- Job: give a screw its hold in a float of rigid foam, 0.2 g/cm³, on an underwater vehicle. Two anchors hold each float down on a deck.
- An M4 screw comes up through the deck and reaches 9 mm into the foam's flat foot, square to it.
- Room in the foam: 25 mm across and 40 mm deep about the screw's axis.
- Worst load: somebody lifts the 11 kg vehicle by one float, which pulls each anchor with about 55 N.
- The screw is tightened and undone in service, so the anchor must not turn.
- It stays in sea water for years, and should cost the float little lift.
- Needed: 1,600 a year.

Foam cannot hold a thread, so the anchor spreads the pull over a bonded surface. PVC bar bonds well, does not corrode and is far lighter than metal. It is turned, grooved and tapped on the bar and parted off.

At 12 mm diameter and 20 mm long it has about 750 mm² of side, so 55 N puts only 0.07 MPa on the bond. Two grooves, 2 mm wide and 1 mm deep, let the resin key it against pulling out; the bond itself resists turning. Under the grooves 3 mm of wall remain round the M4 thread.

The thread is 12 mm deep for a screw that enters 9, so the screw clamps the deck before it bottoms. Both ends have a 0.5 mm chamfer, which helps the anchor into its hole.

The model, in CadQuery:

```python
"""Float anchor. Bonded into the foam; the grooves key it in the resin"""

import cadquery as cq

ANCHOR_D = 12
ANCHOR_L = 20
ANCHOR_THREAD = 12
PITCH = {2: 0.4, 2.5: 0.45, 3: 0.5, 4: 0.7, 5: 0.8, 6: 1, 10: 1.5}


def groove(inner, outer, at, width):
    """A ring-shaped cut about the z axis."""
    return (
        cq.Workplane("XY", origin=(0, 0, at))
        .circle(outer / 2)
        .circle(inner / 2)
        .extrude(width / 2, both=True)
    )


def drilled_depth(d, depth):
    return depth + 3 * PITCH[d]


def tapped(d, depth):
    """A blind metric thread, up from the XY plane, with its tap drill's run-out."""
    thread = cq.Workplane("XY").circle(d / 2).extrude(depth)
    drill = cq.Workplane("XY").circle((d - PITCH[d]) / 2).extrude(drilled_depth(d, depth))
    return thread.union(drill)


anchor = (
    cq.Workplane("XY")
    .circle(ANCHOR_D / 2)
    .extrude(ANCHOR_L)
    .edges("%CIRCLE")
    .chamfer(0.5)
)
for at in (7, 13):
    anchor = anchor.cut(groove(ANCHOR_D - 2, ANCHOR_D, at, 2))
anchor = anchor.cut(tapped(4, ANCHOR_THREAD))

result = anchor
```
